The left end of a switch shows a bare steel bracket with bolt heads, and needs a cover. The datum is a point on the bracket's outer face: x runs toward the operator, y up and z away from the bracket, in mm.

- Room: x from -42, where a flange stands, to +39; y within ±100.
- Two M4 threaded standoffs at (0, ±68) end at z = 5.3.
- Bolt heads 3.3 high stand at x = -23 and 15, y = ±57.
- A stowed hand lever lies across the area. Its grip, 21 in diameter, has its axis at z = 14.5, from (-45, -16) to (29, -42). It must lift straight out along z, and the cover should sit about level with it.
- The cover stands beside 400 V parts, so it must not feed a flame. The air reaches 50 °C.
- 1,500 a year.

A flame-retardant PC-ABS moulding suits a visible cover beside live parts. It is a cup, 76 x 198 mm, with 2.5 mm walls and 1° of draft. At 24.5 mm deep it ends half a millimetre below the top of the grip.

The grip needs nearly that whole depth, so its recess is an open slot right through the face and the rear wall, not a pocket. It is 25 mm wide at the face, which leaves 2 mm to each side of the grip, and follows the lever's slope of 19°. It ends inside the front wall, so the side toward the operator stays whole.

The standoffs end far below the face. Two wells, 10 mm in bore with 2 mm walls, reach down to them and end in 2.5 mm floors with 4.5 mm holes. Short M4 screws then do, and their heads lie deep in the wells. The bolt heads stand free under the face. Outer edges are rounded to 1 mm.

The model, in CadQuery:

```python
"""Left cap. A cup on the left bracket: x runs toward the operator, y up and z away from the bracket."""

import cadquery as cq

PLATE = 2.66
DRAFT = 1
CLEAR = {3: 3.4, 4: 4.5, 5: 5.5, 6: 6.6, 8: 9, 10: 11}
MOULD_ROOT = 0.7
FACE_H = 282
COVER_WALL = 2.5
LEFT_CAP_WIDTH, LEFT_CAP_V, LEFT_CAP_CORNER, LEFT_CAP_EDGE = 24.5, 99, 2, 1
LEFT_CAP_DEPTH, LEFT_CAP_SCREW_V, SCREW_WELL, SCREW_WELL_WALL, CAP_STANDOFF = 76, 68, 10, 2, 8
LEFT_CAP_H, WELL_FOOT = FACE_H - LEFT_CAP_DEPTH / 2, CAP_STANDOFF - PLATE
HANDLE_LENGTH = 250
HANDLE_AT_H, HANDLE_AT_V = 33, 41
HANDLE_WAY = -19
HANDLE_RECESS_WIDTH, HANDLE_RECESS_PAST, HANDLE_RECESS_CORNER = 25, 5, 6
SIDES = (1, -1)


def level(z, down=False):
    """A sketch plane at height z; one that looks down has its y reversed."""
    return cq.Workplane(cq.Plane((0, 0, z), (1, 0, 0), (0, 0, -1 if down else 1)))


def rounded(width, height, radius):
    """A rectangle with rounded corners."""
    return cq.Sketch().rect(width, height).vertices().fillet(radius)


def grip_recess():
    """The room in the left cap for the stowed handle's grip."""
    start, end = HANDLE_LENGTH / 2, HANDLE_LENGTH + HANDLE_RECESS_PAST
    return (
        level(LEFT_CAP_WIDTH, down=True)
        .transformed(rotate=(0, 0, -HANDLE_WAY), offset=(HANDLE_AT_H - LEFT_CAP_H, -HANDLE_AT_V, 0))
        .center((start + end) / 2, 0)
        .placeSketch(rounded(end - start, HANDLE_RECESS_WIDTH, HANDLE_RECESS_CORNER))
        .extrude(LEFT_CAP_WIDTH, taper=DRAFT)
    )


floor, wells = LEFT_CAP_WIDTH - COVER_WALL, [(0, s * LEFT_CAP_SCREW_V) for s in SIDES]

part = (
    level(0)
    .placeSketch(rounded(LEFT_CAP_DEPTH, 2 * LEFT_CAP_V, LEFT_CAP_CORNER))
    .extrude(LEFT_CAP_WIDTH, taper=DRAFT)
    .faces(">Z")
    .edges()
    .fillet(LEFT_CAP_EDGE)
)
cavity = (
    level(0)
    .placeSketch(rounded(LEFT_CAP_DEPTH - 2 * COVER_WALL, 2 * (LEFT_CAP_V - COVER_WALL), COVER_WALL / 2))
    .extrude(floor, taper=DRAFT)
)
part = part.cut(cavity)

# screw wells
bosses = (
    level(floor, down=True)
    .pushPoints(wells)
    .circle(SCREW_WELL / 2 + SCREW_WELL_WALL)
    .extrude(floor - WELL_FOOT, taper=DRAFT)
)
part = part.union(bosses)
part = part.edges().filter(lambda e: abs(e.Center().z - floor) < 0.01).fillet(MOULD_ROOT)

bores = (
    level(LEFT_CAP_WIDTH, down=True)
    .pushPoints(wells)
    .circle(SCREW_WELL / 2)
    .extrude(floor - WELL_FOOT, taper=DRAFT)
)
screws = level(0).pushPoints(wells).circle(CLEAR[4] / 2).extrude(WELL_FOOT + COVER_WALL)

result = part.cut(bores).cut(screws).cut(grip_recess())
```
